This piece guides and insulates the wire where it turns round the end of a stator tooth. Datum: the core's end face; radii from the motor's axis, mm.

- Tooth: 5.6 wide, from radius 24.9 to the yoke at 33; next tooth at 30°.
- Slot liners, 0.2 thick, lie against the tooth's flanks, the back of its tip and the yoke, and stand 2.6 out of the core.
- A 1.6 hole at radius 34.4 can locate the piece.
- 44 turns of 0.83 wire, up to 3.5 deep at the inner end and 4.5 at the outer.
- On the rear end, a 0.8 square pin stands at radius 34. The wire's tail goes twice round it and is soldered.
- A connection board rests 8 above the core.
- The rotor, 47 across, passes inside at the rear end. At the front end the housing's bearing hub stands there, tapered, 47.4 across at 7.2 above the core.
- About 120 °C, with a soldering iron close by.
- The same piece serves both ends: 24 a motor, 720,000 a year.

Soldering heat next to a thin post rules out most plastics; PPS-GF40 stands it and flows into thin walls.

The wire lies on a saddle 3 mm high, with 0.8 mm corner radii so that the enamel is not bent sharply. An inner flange 7.2 mm high keeps the turns off the rotor; its face is at radius 24, clear of the rotor's 23.5 and the front hub's 23.7. The outer wall is 8 mm high, above the 7.5 mm that saddle and turns reach, and carries the board.

A post 5.8 mm high holds the pin in a round 1 mm seat, into which the pin's corners bite. The 2.2 mm left below the board takes two turns of 0.83 mm wire. A notch in the wall leaves 1.8 mm on either side of the post for the wire to pass.

A tapered peg locates the piece until the coil traps it. All of it draws from a two-plate mould.

The part in build123d (millimetres):

```python
"""End insulator. On one end of the tooth on +x; z = 0 lies on the core. A saddle for the wire between a flange and a notched wall, with a post for the pin and a peg."""

from build123d import *

TOOTH_W = 5.6
TIP_AT = 24.9
YOKE_AT = 33
PEG_D, PEG_L, PEG_AT = 1.6, 2, 34.4  # a hole behind each tooth, for the stacking rods and the insulators' pegs
SADDLE_H, SADDLE_R = 3, 0.8  # the insulator on each end of a tooth
END_FLANGE_T, END_FLANGE_W, END_FLANGE_H = 0.9, 9.4, 7.2
END_WALL_T, END_WALL_W, END_WALL_H, END_NOTCH_W = 1.2, 15.6, 8, 6.4  # the wire passes through the notch, on either side of the post
POST_W, POST_L, POST_H = 2.8, 2.5, 5.8
PIN_AT = 34
PIN_SUNK = 3.2
PIN_SEAT_D = 1
HIGH = (Align.CENTER, Align.CENTER, Align.MAX)


def profile(points, plane=Plane.XZ):
    """A closed sketch through (u, v) or (u, v, corner radius); on XZ it is the half section of a turned shape."""
    with BuildSketch(plane) as sketch:
        with BuildLine():
            Polyline([p[:2] for p in points], close=True)
        make_face()
        for u, v, r in (p for p in points if len(p) == 3):
            fillet(sketch.vertices().sort_by_distance((u, v, 0))[0], r)
    return sketch.sketch


def upright(at_x, thick, wide, high, r):
    """A drafted block across the tooth on +x, with rounded upright edges."""
    with BuildPart() as block:
        with BuildSketch():
            with Locations((at_x, 0)):
                Rectangle(thick, wide)
        extrude(amount=high, taper=0.6)
        fillet(block.edges().filter_by(lambda e: abs((e % 0).Z) > 0.9), r)
    return block.part


inner, outer = TIP_AT - END_FLANGE_T / 2, YOKE_AT + END_WALL_T / 2
with BuildPart() as insulator:
    with BuildSketch(Plane.YZ.offset(inner)):
        add(profile([(-TOOTH_W / 2, 0), (TOOTH_W / 2, 0), (TOOTH_W / 2 - 0.03, SADDLE_H, SADDLE_R), (0.03 - TOOTH_W / 2, SADDLE_H, SADDLE_R)], Plane.XY))
    extrude(amount=outer - inner)
    add(upright(inner, END_FLANGE_T, END_FLANGE_W, END_FLANGE_H, 0.3))
    add(upright(outer, END_WALL_T, END_WALL_W, END_WALL_H, 0.3))
    extrude(profile([(-END_NOTCH_W / 2, SADDLE_H, 0.5), (END_NOTCH_W / 2, SADDLE_H, 0.5), (END_NOTCH_W / 2 + 0.1, END_WALL_H + 1), (-END_NOTCH_W / 2 - 0.1, END_WALL_H + 1)], Plane.YZ.offset(YOKE_AT)),
            END_WALL_T, dir=(1, 0, 0), mode=Mode.SUBTRACT)
    add(upright(PIN_AT + 0.1, POST_L, POST_W, POST_H, 0.6))
    with Locations((PEG_AT, 0)):
        Cone(PEG_D / 2 - 0.1, PEG_D / 2 - 0.02, PEG_L, align=HIGH)
    with Locations((PIN_AT, 0, POST_H)):
        Cylinder(PIN_SEAT_D / 2, PIN_SUNK, align=HIGH, mode=Mode.SUBTRACT)

result = insulator.part
```
